- Job: ends the travel of a 1.9 t overhead carriage by carrying a rubber buffer that its track roller meets.
- Datum: top of the steel track bed, and the track's centre line.
- Bed: 140 × 80 × 6 mm tube, ending 1,740 mm from the beam's middle.
- Track: 60 mm wide, ending at 1,695 mm. The buffer's seat is at 1,700 mm.
- Buffer: 40 mm diameter, M8 stud 10 mm long, axis on the centre line and 70 mm above the bed.
- Room: a rack starts 30 mm to one side of the centre line, and cables run 40 mm to the other. The beam's flange is 114 mm above the bed.
- Load: 5 kN along the track at the buffer, if one side strikes alone.
- Indoors; 240 a year.

The stop is a short cantilever, pushed 70 mm above its root. A plain upright plate does this without ribs, which would have little room between rack and cables.

It is laser-cut from 20 mm S235, 56 mm wide and 94 mm high, and welded to the bed. At the root, 50 mm of straight edge remains between the 3 mm corner radii. The moment is 5 kN × 70 mm = 350 N·m, and 350,000 / (50 × 20² / 6) gives 105 MPa, less than half the steel's yield.

The width leaves 2 mm to the rack and backs the whole buffer with 8 mm to spare on each side. The top stands 4 mm above the buffer's edge. One M8 hole is tapped right through, so the 20 mm plate takes the full 10 mm stud.

The part in build123d (millimetres):

```python
"""Track stop. The bed's top lies at z = -17 and the track's centre line at x = 89; y runs along the track, from the plate's middle."""

import math
from build123d import *

FRAME_TOP = 2500
BEAM_H = 210
BEAM_Z = FRAME_TOP - BEAM_H / 2
BED = (140, 80, 6)
BED_X = 78
BED_Z = -57
BED_TOP, BED_FACE = BED_Z + BED[1] / 2, BED_X + BED[0] / 2
TRACK = (60, 30)
RACK = 29
TRACK_X = BED_FACE - RACK - TRACK[0] / 2
TRACK_STOP_T = 20
ROLLER = (40, 80, 32)
ROLLER_Z = BEAM_Z + BED_TOP + TRACK[1] + ROLLER[1] / 2
ADD, CUT = Mode.ADD, Mode.SUBTRACT
WAYS = {"+X": (1, 0, 0), "-X": (-1, 0, 0), "+Y": (0, 1, 0), "-Y": (0, -1, 0), "+Z": (0, 0, 1), "-Z": (0, 0, -1)}
TURNS = {"+X": Rot(0, 90, 0), "-X": Rot(0, -90, 0), "+Y": Rot(-90, 0, 0), "-Y": Rot(90, 0, 0), "+Z": Rot(0, 0, 0), "-Z": Rot(180, 0, 0)}
PLANES = {"X": Plane.YZ, "Y": Plane.XZ, "Z": Plane.XY}


def both(half, middle=0):
    return middle - half, middle + half


def spot(axis, point, level):
    return {"X": (level, *point), "Y": (point[0], level, point[1]), "Z": (*point, level)}[axis]


def on(way, level, points):
    """Places whose z points that way."""
    return [Pos(spot(way[1], point, level)) * TURNS[way] for point in points]


def rounds(axis, points, d, span, mode=ADD):
    with Locations(*on("+" + axis, sum(span) / 2, points)):
        Cylinder(d / 2, abs(span[1] - span[0]), mode=mode)


def holes(axis, points, d, span):
    rounds(axis, points, d, span, CUT)


def slab(axis, span, face, mode=ADD):
    extrude(Pos(spot(axis, (0, 0), min(span))) * (PLANES[axis] * face), abs(span[1] - span[0]), dir=WAYS["+" + axis], mode=mode)


def shifted(rows, shift, closed):
    """The rows moved to their left, each radius with them."""
    points, out = [Vector(u, v) for u, v, _ in rows], []
    for k, here in enumerate(points):
        before = (here - points[k - 1]).normalized() if closed or k else None
        after = (points[(k + 1) % len(rows)] - here).normalized() if closed or k < len(rows) - 1 else before
        before = after if before is None else before
        left = Vector(-before.Y - after.Y, before.X + after.X) / (1 + before.dot(after))
        r = rows[k][2] and max(rows[k][2] - math.copysign(1, before.cross(after).Z) * shift, 0)
        out.append((here + left * shift, before, after, r))
    return out


def path(rows, shift=0, closed=False):
    """Straights and tangent arcs along the rows."""
    corners, edges = [], []
    for here, before, after, r in shifted(rows, shift, closed):
        half = math.acos(max(min(before.dot(after), 1), -1)) / 2
        a, b = here - before * r * math.tan(half), here + after * r * math.tan(half)
        corners.append((a, b))
        if r and half > 1e-6:
            edges.append(Edge.make_three_point_arc(a, here + (after - before).normalized() * r * (1 / math.cos(half) - 1), b))
    edges += [Edge.make_line(p[1], q[0]) for p, q in zip(corners, corners[1:] + corners[:closed]) if (p[1] - q[0]).length > 1e-6]
    return edges, corners[0][0], corners[-1][1]


def outline(rows, inset=0):
    """A face inside rows that run anticlockwise."""
    face = Face(Wire(path(rows, inset, True)[0]))
    return face if face.normal_at().Z > 0 else -face


def oblong(w, h, r=0, middle=(0, 0)):
    return outline([(middle[0] + u * w / 2, middle[1] + v * h / 2, r) for u, v in ((-1, -1), (1, -1), (1, 1), (-1, 1))])


with BuildPart() as p:
    slab("Y", both(TRACK_STOP_T / 2), oblong(56, 94, 3, (TRACK_X, BED_TOP + 47)))
    holes("Y", [(TRACK_X, ROLLER_Z - BEAM_Z)], 8, both(TRACK_STOP_T))

result = p.part
```
